Two of these blocks sit on opposite flats of a grab's turning swivel body and pass its oil to the ram hoses. We need 240 a year.

Datum: the flat is y = 0, the body's foot z = 0, its middle x = 0. The flat has M8 threads, 15 mm deep, at x ±28, z 11 and z 60. Closing oil leaves it from a 10 mm hole at x −10, z 60; opening oil at x 10, z 28.

Two hoses with G3/8 male ends, 12 mm studs and 22 mm hexagons must leave level with each other, at y 54, z 28: closing oil toward −x, opening oil toward +x. That takes them past a frame plate whose outer face is at y 9. The turntable's underside is at z 86. Leave nothing hanging below z 0; debris comes up there.

Pressure 230 bar, outdoors.

The closing oil arrives 32 mm higher than it must leave, so the block needs one upright passage. It is drilled from below at x −10, y 54, and meets both the closing inlet and the −x port. A collared M16 x 1.5 plug shuts it, sunk 5.5 mm so that nothing hangs down. The opening inlet runs straight back to the +x port. Nearly 8 mm of steel separates the two oils.

A block of 76 x 68 x 80 mm holds this and stays 6 mm under the turntable. Each inlet has a 22 mm seat, 1.5 mm deep, for an O-ring. Pressure on both seats pushes the block off with 23 MPa × 760 mm² = 17.5 kN. It acts at z 44, 33 mm above the lower pair of the four M8 x 80 screws, and the pairs are 49 mm apart: each upper screw takes 17.5 × 33 / 49 / 2 = 5.9 kN, each lower one 2.9 kN.

Straight drillings in a plain block suit milling from S355 bar; zinc plating keeps rust off.

The model, in build123d:

```python
"""Ram manifold."""

import math
from collections import namedtuple
from build123d import *

X, Y, Z = Vector(1, 0, 0), Vector(0, 1, 0), Vector(0, 0, 1)
SIDES = (-1, 1)
Screw = namedtuple("Screw", "d pitch core clear")
M8 = Screw(8, 1.25, 6.8, 9)
M16F = Screw(16, 1.5, 14.5, 17.5)
G38 = Screw(16.66, 1.337, 15.25, 17)
Drilling = namedtuple("Drilling", "at way d depth thread length flat sink", defaults=(None, 0, False, 0))
DRILL_POINT = 140


def tapped(at, way, thread, length, depth=None):
    return Drilling(at, way, thread.core, depth or length + 3 * thread.pitch, thread, length)


def spot_face(at, way, d, depth):
    return Drilling(at, way, d, depth, flat=True)


CLOSE_Z = 60
OPEN_Z = 28
PLUG_L = 12
PLUG_SEAT_D = 23
PLUG_SINK = 5.5
BLOCK_W, BLOCK_H, BLOCK_L, OUTLET_Y = 76, 80, 68, 54
BLOCK_BOLTS = [(end * 28, z) for z in (11, 60) for end in SIDES]
BRANCHES, BRANCH_D = ((-10, CLOSE_Z), (10, OPEN_Z)), 10  # one ram's closing oil and the other's opening oil
FACE_RING_D = 22
FACE_RECESS = 1.5
BLOCK_WAY = tapped((BRANCHES[0][0], OUTLET_Y, PLUG_SINK), Z, M16F, PLUG_L + 3, CLOSE_Z + 6 - PLUG_SINK)
BLOCK_HOLES = [*[Drilling((x, 0, z), Y, M8.clear, BLOCK_L + 1) for x, z in BLOCK_BOLTS],
               *[spot_face((x, 0, z), Y, FACE_RING_D, FACE_RECESS) for x, z in BRANCHES],
               *[Drilling((x, 0, z), Y, BRANCH_D, OUTLET_Y + 3) for x, z in BRANCHES],
               *[tapped((end * BLOCK_W / 2, OUTLET_Y, OPEN_Z), -end * X, G38, 14) for end in SIDES],
               *[Drilling((end * BLOCK_W / 2, OUTLET_Y, OPEN_Z), -end * X, 12, 30) for end in SIDES],
               spot_face((*BLOCK_WAY.at[:2], 0), Z, PLUG_SEAT_D, PLUG_SINK), BLOCK_WAY]


def turned(*corners):
    """Half the section of a round piece, through corners (diameter, z) or (diameter, z, chamfer)."""
    with BuildSketch(Plane.XZ, mode=Mode.PRIVATE) as sketch:
        with BuildLine():
            Polyline([(corner[0] / 2, corner[1]) for corner in corners], close=True)
        make_face()
        for d, z, size in (corner for corner in corners if len(corner) == 3):
            chamfer(sketch.vertices().sort_by_distance((d / 2, z, 0))[0], size)
    return sketch.sketch


def drill(holes):
    """Cuts drilled and tapped holes into the piece that is being built."""
    tools = []
    for hole in holes:
        point = 0 if hole.flat else hole.d / 2 / math.tan(math.radians(DRILL_POINT / 2))
        entry = [(hole.thread.d, 0), (hole.thread.d, hole.length), (hole.d, hole.length)] if hole.thread else [(hole.d, 0)]
        if hole.sink:
            entry = [(hole.sink, 0), (hole.d, (hole.sink - hole.d) / 2)]
        section = turned((0, 0), *entry, (hole.d, hole.depth), (0, hole.depth + point))
        tools.append(Plane(hole.at, z_dir=hole.way) * Solid.revolve(section.face(), 360, Axis.Z))
    add(tools, mode=Mode.SUBTRACT)


with BuildPart() as block:
    Box(BLOCK_W, BLOCK_L, BLOCK_H, align=(Align.CENTER, Align.MIN, Align.MIN))
    drill(BLOCK_HOLES)

result = block.part
```
